The lid of a console drawer stays at any angle because each hinge clamps its arm between friction washers. This shaft is the hinge's axle and its clamp. It goes in from the outside, through everything listed here. Distances run inward from the outer washer's outside face.

| From – to, mm | Neighbour |
|---|---|
| 0 – 1.5 | bronze washer, bore 10, outside 16 |
| 1.5 – 4.5 | lid arm, bore 10; turns 105° |
| 4.5 – 6 | second washer, the same |
| 6 – 10 | fixed post, hole 8.1 with two flats 6.6 apart |
| 10 – 39 | sleeve, bore 8.2 |
| 39 – 46.6 | disc springs, bore 8.2; up to 1 mm longer when slack |
| then | M8 lock nut, 9.2 high |

- Clamp force up to 2,000 N; friction 3 N m per hinge, greased.
- The shaft must not turn in the post, and the washers may wear.
- Room: 2.5 mm outside the first washer; leads pass beyond 60 mm.
- 4,000 a year.

The arm rubs on the journal under load, so I use 42CrMo4, turned, milled, hardened and ground, then blackened.

The head is 16 mm across, to cover the washer, and 2 mm thick, which leaves 0.5 mm of the room. The journal is 9.94 mm in diameter, 0.06 under the arm's bore. It is 5.1 mm long, so it enters the second washer but stops 0.9 mm short of the post. Its shoulder therefore can't take the clamp force off the washers as they wear.

Two flats, 6.5 mm apart, key the shaft to the post. They run right to the end, because the whole end has to pass through the post's hole. They cut through the M8 thread but leave its core, about 33 mm²: 2,000 N gives 61 MPa.

The thread starts at 44 mm, ahead of the nut's seat. The shaft is 57 mm long, so it reaches through the nut even on slack springs.

CAD program (FreeCAD, mm):

```python
"""Hinge shaft. The head bears on z = 0; the flats key the M8 end to the post."""

import FreeCAD as App
import Part
from FreeCAD import Vector

HUB_D = 16
JOURNAL_D = 10
THREAD_D = 8
FLATS = 6.5
HEAD_T = 2
JOURNAL_L = 5.1
JOURNAL_PLAY = 0.06
SHAFT_L = 57

head = Part.makeCylinder(HUB_D / 2, HEAD_T, Vector(0, 0, -HEAD_T))
journal = Part.makeCylinder((JOURNAL_D - JOURNAL_PLAY) / 2, JOURNAL_L)

thread = Part.makeCylinder(THREAD_D / 2, SHAFT_L - JOURNAL_L, Vector(0, 0, JOURNAL_L))
end_edges = [e for e in thread.Edges if e.CenterOfMass.z > SHAFT_L - 0.1]
thread = thread.makeChamfer(0.8, end_edges)

flats = Part.makeBox(
    FLATS, HUB_D, SHAFT_L - JOURNAL_L, Vector(-FLATS / 2, -HUB_D / 2, JOURNAL_L)
)

result = head.multiFuse([journal, thread.common(flats)])
Part.show(result)
```
